Please design the tray that carries the power board in the nose of our rescue drone and helps to hold the hull's two side plates apart. We build 20 a year.

Datum: x from the hull's centre plane, y from mid-hull towards the nose, z up from the belly.
- Side plates: 1.2 mm thick, inner faces at x ±44.3. Each has 3.6 mm holes at (y, z) = (45, 87), (46, 49), (141, 87), (123, 50). Each also has two triangular windows you may use, corners rounded 1.7 mm: (45, 55), (62, 55), (45, 82) and (128, 54), (142, 60), (142, 79).
- Board: 70 x 100 x 1.6 mm, centred at y 83, underside at z 59, with 3.2 mm holes on 62 x 92 mm. Allow 100 g.
- On the -x plate a nut at y 39, z 55 stands 4 mm inwards, and the end of its M3 screw 5.8 mm.
- Keep 2 mm inside the sloping belly line from (45, 0) to (147, 56), and short of the end wall at y 145.4.

The plates go on sideways, one after the other.

The tray has to join two thin plates and hold a light board, so its shape matters more than its strength. Sintered PA12 gives floor, posts and side bosses in one piece without tooling.

The floor is 2 mm thick, with four 21 x 27 mm openings that leave 5 mm ribs. Over its first 10 mm it narrows to 75 mm, which clears the nut on the plate, and the end of its screw by 1 mm.

Eight side bosses, 8 mm across and 7.5 mm long, take threaded inserts behind the plate holes. Thin upright tabs tie them to the floor. On these tabs, tenons fill the plates' triangular windows with 0.1 mm of play. They locate the tray while the second plate goes on, and a 0.4 mm chamfer leads them in.

Four 7 mm posts lift the board 5 mm off the floor, which leaves room for solder joints. Their insert holes are 6 mm deep and stop 1 mm above the floor's underside.

The part in CadQuery (millimetres):

```python
"""Board tray, drawn in place: x from the hull's centre plane, y towards the nose, z up from the belly. Only BOARD_Y counts towards the tail."""

import cadquery as cq

HULL_W = 91
PLATE = 1.21
COVER = 1.6
OUTER = HULL_W / 2
INNER = OUTER - PLATE
WINDOW_R = 1.7
TENON_PLAY = 0.1
BAY_WINDOWS = [[(45, 55), (62, 55), (45, 82)], [(50, 85), (69, 53), (88, 85)], [(75, 54), (113, 54), (94, 86)],
               [(101, 85), (120, 53), (139, 85)], [(128, 54), (142, 60), (142, 79)]]
INSERT_D = 4
INSERT_HOLE = 6.5
BOSS_D = 8
BOSS_L = 7.5
TRAY_SCREWS = [(45, 87), (46, 49), (141, 87), (123, 50)]  # (y, z), the same on both sides
TRAY_Z, TRAY_Y, TRAY_NOSE = 54, (33, 133), 37.5
BOARD_Y = -83
BOARD_Z = 59
BOARD_HOLES = (62, 92)
LEAD_IN = 0.4


def side_plane():
    """The inner face of the +x side plate, with (y, z) as its coordinates."""
    return cq.Workplane("YZ", origin=(INNER, 0, 0))


def tenon(window):
    """A tenon that stands through the +x side plate's window, with a lead-in."""
    return (
        side_plane()
        .polyline(window).close()
        .offset2D(-WINDOW_R)
        .offset2D(WINDOW_R - TENON_PLAY)  # rounds the corners and leaves the play
        .extrude(PLATE)
        .faces(">X").edges().chamfer(LEAD_IN)
    )


def flipped(points):
    return [(-u, v) for u, v in points]


def tray_frame():
    """Floor, side bosses and corner tabs. The tabs' tenons fill the plates' triangular windows."""
    half = [(TRAY_NOSE, TRAY_Y[0]), (TRAY_NOSE, 43), (INNER, 43), (INNER, TRAY_Y[1])]
    floor = cq.Workplane("XY", origin=(0, 0, TRAY_Z)).polyline(half + flipped(half)[::-1]).close().extrude(-2)
    openings = (
        cq.Workplane("XY", origin=(0, 86, TRAY_Z))
        .rarray(26, 32, 2, 2).rect(21, 27).extrude(-2)
        .edges("|Z").fillet(4)
    )
    side = (
        side_plane()
        .polyline([(43, 49), (50, 49), (64, TRAY_Z - 1), (47, 87), (43, 87)]).close()
        .polyline([(123, 50), (TRAY_Y[1], TRAY_Z - 2), (144, 59), (144, 87), (140, 87), (124, TRAY_Z)]).close()
        .extrude(-COVER)
        .pushPoints(TRAY_SCREWS).circle(BOSS_D / 2).extrude(-BOSS_L)
    )
    for k in (0, -1):
        side = side.union(tenon(BAY_WINDOWS[k]))
    return floor.cut(openings).union(side).union(side.mirror("YZ"))


def tray_holes():
    return side_plane().pushPoints(TRAY_SCREWS).circle(INSERT_D / 2).extrude(-INSERT_HOLE)


def board_posts(d, deep):
    """Cylinders that run down from the board's underside at its four holes."""
    return (
        cq.Workplane("XY", origin=(0, -BOARD_Y, BOARD_Z))
        .rarray(*BOARD_HOLES, 2, 2).circle(d / 2).extrude(-deep)
    )


side_holes = tray_holes()
result = (
    tray_frame()
    .union(board_posts(BOSS_D - 1, BOARD_Z - TRAY_Z + 1))
    .cut(board_posts(INSERT_D, INSERT_HOLE - 0.5))
    .cut(side_holes)
    .cut(side_holes.mirror("YZ"))
)
```
